Three satellite antennas stand on short masts at the arm roots of a drone, and fold sideways by hand for transport. This foot holds one mast; 36 a year.

Sizes run outward from the inner fixing screw, and up from the arm's seat.
- Seat: flat, 12 mm wide, M3 threads at 0 and 7 mm. In flight it slopes up outward by 7 degrees, yet the mast must stand upright.
- Mast pivot: 23.5 mm out and 12 mm up, along the slope.
- The mast's lower end is 9 mm square with a round tip and a 3.2 mm cross hole. An M3 x 20 screw with a lock nut is the pivot, and also clamps it.
- The mast folds 90 degrees to one side and needs a firm stop when upright.
- A hand may push its top, 137 mm above the pivot, with 5 N.
- The antenna weighs only 36 g, so the foot should be light too.

The foot is a small box tilted 7 degrees on a straight base. Such a compound shape would need several set-ups on a mill, so I sinter it in PA12.

The box is 14 mm wide with a 9.3 mm pocket, which leaves 2.35 mm cheeks. They are thin enough for the pivot screw to squeeze onto the mast's end, and that friction holds it folded. Sintering can leave the pocket 0.2 mm too narrow, and one drawn at 9 mm would then jam on the 9 mm end; this one still leaves 0.1 mm of play. At its nominal size, the screw draws each cheek in by 0.15 mm before it grips. The pocket is open at the top and on one side. On the other side a wall of about 2.5 mm stops the mast upright. It reaches 7 mm above the pivot, so the 5 N push, 0.69 N m, bears on it with about 100 N, and both cheeks and the floor back it up.

The box's underside is cut along the seat, so it rests on the arm beside the pivot. The base is 12 mm wide, like the seat, and 8.5 mm high. Two 3.4 mm holes take the screws.

The part in CadQuery (millimetres):

```python
"""Mast foot. The back wall holds the mast upright; folded, it lies on the pocket's floor.

x runs outward and z up from the seat; the inner fixing screw is at x = 16.5, the seat at z = 40.
"""

import cadquery as cq

DIHEDRAL = 7
SOCKET_TOP = 40
MAST_X = 40
MAST_Z = 52
MAST_FOOT_SCREWS, MAST_FOOT_T = [(16.5, 0), (23.5, 0)], 8.5
KNUCKLE_D = 9
CLEAR = {2: 2.4, 2.5: 2.9, 3: 3.4, 4: 4.5}


def block(x, y, z, radius=0, about="Z"):
    """A box between two sizes on each axis, with its edges along one axis rounded."""
    box = cq.Workplane("XY", origin=(x[0], y[0], z[0])).box(
        x[1] - x[0], y[1] - y[0], z[1] - z[0], centered=False
    )
    return box.edges("|" + about).fillet(radius) if radius else box


r = KNUCKLE_D / 2
hinge = (
    block((-7, 7), (-r - 2.5, r + 3), (-14, 7), 3, "X")
    .cut(block((-r - 0.15, r + 0.15), (-r - 0.05, r + 3), (-r - 0.05, 7)))  # wider than the mast's end, for the scatter of sintering
    .cut(cq.Workplane("YZ", origin=(-7, 0, 0)).circle(3.2 / 2).extrude(14))
    .rotate((0, 0, 0), (0, 1, 0), DIHEDRAL)
    .translate((MAST_X, 0, MAST_Z))
)

screws = (
    cq.Workplane("XY", origin=(0, 0, SOCKET_TOP))
    .pushPoints(MAST_FOOT_SCREWS)
    .circle(CLEAR[3] / 2)
    .extrude(MAST_FOOT_T)
)

foot = (
    hinge
    .cut(block((0, 60), (-10, 10), (SOCKET_TOP - 10, SOCKET_TOP)))
    .union(block((13, MAST_X - r - 1.5), (-6, 6), (SOCKET_TOP, SOCKET_TOP + MAST_FOOT_T), 2.5))
    .cut(screws)
)

result = foot
```
